- Swinging arm of a patrol robot: it carries a gear motor with its wheel at one end and a castor at the other.
- Datum: floor under the wheel's axle; x aft, z up.
- Gearbox, 76 mm square, at (0, 75): 66 mm pilot, four M6 threads on a 62 mm square. The wheel's inner face runs 20 mm outboard of the gearbox's mounting face.
- Pivot pin, 15.01 mm, pressed in at (106, 86).
- Castor pad, 64 mm square steel, top at z = 89, centred on x = 220. The castor's wheel trails by 22 mm.
- Rubber buffers, 15 mm across, tops at z = 65, at x = 58 and 154, must stop the swing at 3.5° each way.
- Deck underside at z = 126.
- Worst load: 1,000 N shock at the pivot, with 400 N of drive push at the floor.
- Indoors. 200 a year.

One flat plate can join all three points, so I use 12 mm S235, which also welds to the castor pad. An M6 cap head adds 6 mm, and 18 of the 20 mm before the wheel are then used.

Driving ahead, the castor's wheel stands at x = 242. It takes 106/242 of the shock, 438 N, and the drive push adds 400 × 86/242 = 142 N. The plate is weakest just ahead of the pad, where it is 18 mm deep: 580 N at a lever of 60 mm bends it with 35 N m, or about 53 MPa. The wheel, outboard of the plate, twists it too, but S235 leaves ample room.

The underside lies at 68.4 mm, so that it meets the edge of a buffer at 3.5°. The front end stops at 116 mm: swung up, its rounded corner reaches 124.6, just under the deck. Behind the second buffer the underside steps up to 89 mm for the pad.

The gearbox's seat and the pin's 14.98 mm hole are milled in one set-up, which keeps axle and pivot parallel. A countersink leads the pin in.

The part in OpenSCAD (millimetres):

```openscad
// Rocker. In the plane of the side view: x runs aft from the wheel's axle, y is the height.

$fn = 96;
eps = 0.01;

FLOOR_Z = 50;
WHEEL_D = 150;
AXLE_Z = WHEEL_D / 2;
CASTOR_Y = 220;
CASTOR_H = 83;
PAD = 64;
PAD_T = 6;
PAD_TOP = CASTOR_H + PAD_T;
ROCKER_T = 12;
ROCKER_FACE = 82;
PIVOT_Y = 106;
ROCKER_SWING = 3.5;
ROCKER_BUFFER_Y = 48;
BUFFER_D = 15;
BUFFER_H = 15;
ROCKER_BELLY = FLOOR_Z + BUFFER_H + (ROCKER_BUFFER_Y + BUFFER_D / 2) * tan(ROCKER_SWING);
GEARBOX_PILOT = 66;
GEARBOX_PITCH = 62;
SEAT_H = 36;
ROCKER_Z = FLOOR_Z + SEAT_H;
PIN_HOLE = 14.98;
CLEAR_6 = 6.6;
SIDES = [-1, 1];

// The corners of a square about the origin.
function grid(a) = [for (i = SIDES, j = SIDES) [i * a / 2, j * a / 2]];

// The points of an arc of radius r that rounds the corner at spot, between its neighbours.
function bend(before, spot, after, r) =
    let (
        a = (spot - before) / norm(spot - before),
        b = (after - spot) / norm(after - spot),
        turn = atan2(a.x * b.y - a.y * b.x, a * b),
        side = sign(turn),
        heading = atan2(a.y, a.x),
        centre = spot - a * r * tan(abs(turn) / 2) + [-a.y, a.x] * r * side,
        steps = max(2, ceil(abs(turn) * $fn / 360))
    )
    [for (i = [0 : steps])
        let (t = heading + turn * i / steps)
        centre + r * side * [sin(t), -cos(t)]];

// A face within corners (x, y, radius) that run anticlockwise.
module outline(corners) {
    n = len(corners);
    spots = [for (c = corners) [c[0], c[1]]];
    polygon([
        for (k = [0 : n - 1])
            each corners[k][2] > 0
                ? bend(spots[(k + n - 1) % n], spots[k], spots[(k + 1) % n], corners[k][2])
                : [spots[k]]
    ]);
}

module drill(points, d) {
    for (p = points)
        translate([p.x, p.y, 0])
            cylinder(d = d, h = ROCKER_T + 2 * eps, center = true);
}

// A 90 degree countersink or lead-in, down from the point.
module sink(point, across, d) {
    depth = (across - d) / 2;
    translate(point - [0, 0, depth + eps])
        cylinder(r1 = d / 2 - eps, r2 = across / 2 + eps, h = depth + 2 * eps);
}

face = ROCKER_FACE / 2;
tail = CASTOR_Y + PAD / 2 - 6;

difference() {
    linear_extrude(ROCKER_T, center = true)
        outline([
            [-face, AXLE_Z - face, 6],
            [face, AXLE_Z - face, 6],
            [face, ROCKER_BELLY, 5],
            [CASTOR_Y - PAD / 2 - 12, ROCKER_BELLY, 5],
            [CASTOR_Y - PAD / 2 - 6, PAD_TOP, 5],
            [tail, PAD_TOP, 0],
            [tail, PAD_TOP + 14, 6],
            [PIVOT_Y, ROCKER_Z + 26, 40],
            [face, AXLE_Z + face, 40],
            [-face, AXLE_Z + face, 6]
        ]);
    drill([[0, AXLE_Z]], GEARBOX_PILOT);
    drill([for (p = grid(GEARBOX_PITCH)) p + [0, AXLE_Z]], CLEAR_6);
    drill([[PIVOT_Y, ROCKER_Z]], PIN_HOLE);
    sink([PIVOT_Y, ROCKER_Z, ROCKER_T / 2], round(PIN_HOLE) + 1, PIN_HOLE);
}
```
